A pipette's two handle shells need a lid that also lets the instrument hang on the index finger, which pulls up with 30 N at 24 mm behind the handle's axis. Measured from that axis and the shells' flat top, the lid covers 14 mm to each side, 19.1 ahead and 15.5 behind, passes a Ø7 bushing, clears a turning Ø18 wheel whose base is 3.2 up, and stops a rising button against its underside; it is held by 2.2 mm screws that run front to back at ±9.6, 3.8 below the top, where the shells leave gaps 4.6 wide and 6 deep behind the axis. Gloved hands hold it, it is wiped with 70% ethanol, and 5,000 are needed a year.

Lid and finger rest are one PC-ABS moulding, so the finger's pull crosses no joint between the two. The crowned roof runs straight over the shells, then curves down at 32 mm radius into a hook 3.2 mm thick that ends 35 mm behind the axis.

A well of Ø19.2 clears the wheel by 0.6 mm all round and leaves 2.5 mm of floor. At the middle of the screwed lugs the moment is 30 × 21 = 630 N·mm. The bushing's hole leaves at least 21 mm of width; counted as only 2.5 mm thick, that gives 22 mm³ and 29 MPa, well under the 50 MPa or so at which PC-ABS yields.

Two lugs, 4.4 × 6 mm, hang into the shells' gaps. With the cap prying on its front edge each carries about 30 N, or 2.5 MPa beside its 2.4 mm hole. A slide forms these holes. Two shallow slots underneath thin the plate where it is thickest.

The model, in FreeCAD:

```python
"""Cap. Z is the handle's axis and counts from the shells' lower edge, so their flat top is at 104; the front faces -Y."""

import math

import FreeCAD as App
import Part
from FreeCAD import Vector

FINE = 0.5
CLEAR = 2.4
PLAY = 0.2
WALL = 1.5
HANDLE_TOP = 104
HANDLE_ROWS = [  # height, half width, depth to the front and to the back, fullness
    (-13, 11.3, 10.6, 11, 0.5), (0, 11.5, 11.5, 11.5, 0.55), (13, 11.8, 13.2, 12.8, 0.66),
    (26, 12.2, 15.5, 14.3, 0.78), (39, 12.7, 17, 15.2, 0.84), (52, 13.2, 17.8, 15.5, 0.85),
    (65, 13.5, 18, 15.5, 0.85), (78, 13.8, 18, 15.5, 0.85), (91, 14, 18, 15.5, 0.85),
    (104, 14, 18, 15.5, 0.85), (117, 14, 18, 15.5, 0.85)]
CAP_SCREWS, CAP_LUG, SHELL_BOSS = [(-9.6, 100.2), (9.6, 100.2)], 6, 4.4
SKIN = 1.1
CAP_HALF, CAP_TOP, CAP_CROWN, HOOK_ROOT, HOOK_TIP, HOOK_RADIUS = 14.3, 108.2, 2, 16, 35, 32
WHEEL = 18
WHEEL_Z = 107.2
BUSHING = 7


def arched(half, low, top, sag=0, crown=0):
    """A front-view outline whose lower edge sags and whose upper edge is crowned."""
    left, right = Vector(-half, 0, low + sag), Vector(half, 0, low + sag)
    upper_left, upper_right = Vector(-half, 0, top - crown), Vector(half, 0, top - crown)
    lower = Part.Arc(left, Vector(0, 0, low), right) if sag else Part.LineSegment(left, right)
    return Part.Face(Part.Wire([
        lower.toShape(),
        Part.LineSegment(right, upper_right).toShape(),
        Part.Arc(upper_right, Vector(0, 0, top), upper_left).toShape(),
        Part.LineSegment(upper_left, left).toShape()]))


def cap_roof(top, low):
    """The cap's crowned section, run straight over the shells and curved down into the finger hook."""
    section = arched(CAP_HALF + 1, low, top, crown=CAP_CROWN).translated(Vector(0, HOOK_ROOT, 0))
    straight = section.extrude(Vector(0, -50, 0))
    hook = section.revolve(Vector(0, HOOK_ROOT, CAP_TOP - HOOK_RADIUS), Vector(-1, 0, 0), 70)
    return straight.fuse(hook)


def bezier(*points):
    """A Bezier edge in the XY plane."""
    curve = Part.BezierCurve()
    curve.setPoles([Vector(x, y, 0) for x, y in points])
    return curve.toShape()


def slot(length, width, height, y):
    """A round-ended slot along X, standing on the top of the handle."""
    r = width / 2
    x = length / 2 - r
    z = HANDLE_TOP
    outline = Part.Wire([
        Part.LineSegment(Vector(-x, y - r, z), Vector(x, y - r, z)).toShape(),
        Part.Arc(Vector(x, y - r, z), Vector(x + r, y, z), Vector(x, y + r, z)).toShape(),
        Part.LineSegment(Vector(x, y + r, z), Vector(-x, y + r, z)).toShape(),
        Part.Arc(Vector(-x, y + r, z), Vector(-x - r, y, z), Vector(-x, y - r, z)).toShape()])
    return Part.Face(outline).extrude(Vector(0, 0, height))


def rectangle(x, y, z, width, depth):
    """A level rectangular wire around a centre."""
    w, d = width / 2, depth / 2
    return Part.makePolygon([
        Vector(x - w, y - d, z), Vector(x + w, y - d, z),
        Vector(x + w, y + d, z), Vector(x - w, y + d, z), Vector(x - w, y - d, z)])


def facing(face):
    """The outward normal in the middle of a face."""
    u0, u1, v0, v1 = face.ParameterRange
    return face.normalAt((u0 + u1) / 2, (v0 + v1) / 2)


_, _, depth, _, full = HANDLE_ROWS[-1]
nose = -depth - SKIN
cap = cap_roof(CAP_TOP, HANDLE_TOP + 1)
cap = cap.fuse(Part.makeBox(2 * CAP_HALF + 2, 45, 1, Vector(-CAP_HALF - 1, HOOK_ROOT - 45, HANDLE_TOP)))
cap = cap.removeSplitter()

front = [(CAP_HALF, 0), (CAP_HALF, full * nose), (full * CAP_HALF, nose), (0, nose)]
back = [(CAP_HALF, 0), (CAP_HALF, 22), (7, HOOK_TIP), (0, HOOK_TIP)]
outline = Part.Wire([
    bezier(*front),
    bezier(*back),
    bezier(*[(-x, y) for x, y in back]),
    bezier(*[(-x, y) for x, y in front])])
outline.translate(Vector(0, 0, 85))
cap = cap.common(Part.Face(outline).extrude(Vector(0, 0, 30)))

crown = [f for f in cap.Faces if facing(f).z > 0.5]
cap = cap.makeFillet(1, [e for f in crown for e in f.Edges if abs(e.CenterOfMass.y - HOOK_ROOT) > 0.1])
hollow = [f for f in cap.Faces if isinstance(f.Surface, Part.Cylinder) and facing(f).z < -0.5]
cap = cap.makeFillet(0.8, [e for f in hollow for e in f.Edges if e.CenterOfMass.y > HOOK_ROOT + 1])

# well for the wheel
cap = cap.cut(Part.makeCylinder(WHEEL / 2 + 0.6, 5, Vector(0, 0, WHEEL_Z - 0.7)))
cap = cap.cut(Part.makeCylinder(BUSHING / 2 + PLAY, 10, Vector(0, 0, WHEEL_Z - 0.7 - 5)))

for y in (-14, 12.8):
    cap = cap.cut(slot(16, 3.4, WALL, y))

# lugs, screwed between the shells
inset = 6.2 * math.tan(math.radians(FINE))
for x, _ in CAP_SCREWS:
    lug = Part.makeLoft([
        rectangle(x, CAP_LUG / 2, HANDLE_TOP - 6.2, SHELL_BOSS - 2 * inset, CAP_LUG + 0.06 - 2 * inset),
        rectangle(x, CAP_LUG / 2, HANDLE_TOP, SHELL_BOSS, CAP_LUG + 0.06)], True, True)
    cap = cap.fuse(lug)
for x, z in CAP_SCREWS:
    cap = cap.cut(Part.makeCylinder(
        CLEAR / 2, 2 * (CAP_LUG + 1), Vector(x, -CAP_LUG - 1, z), Vector(0, 1, 0)))

result = cap
Part.show(result)
```
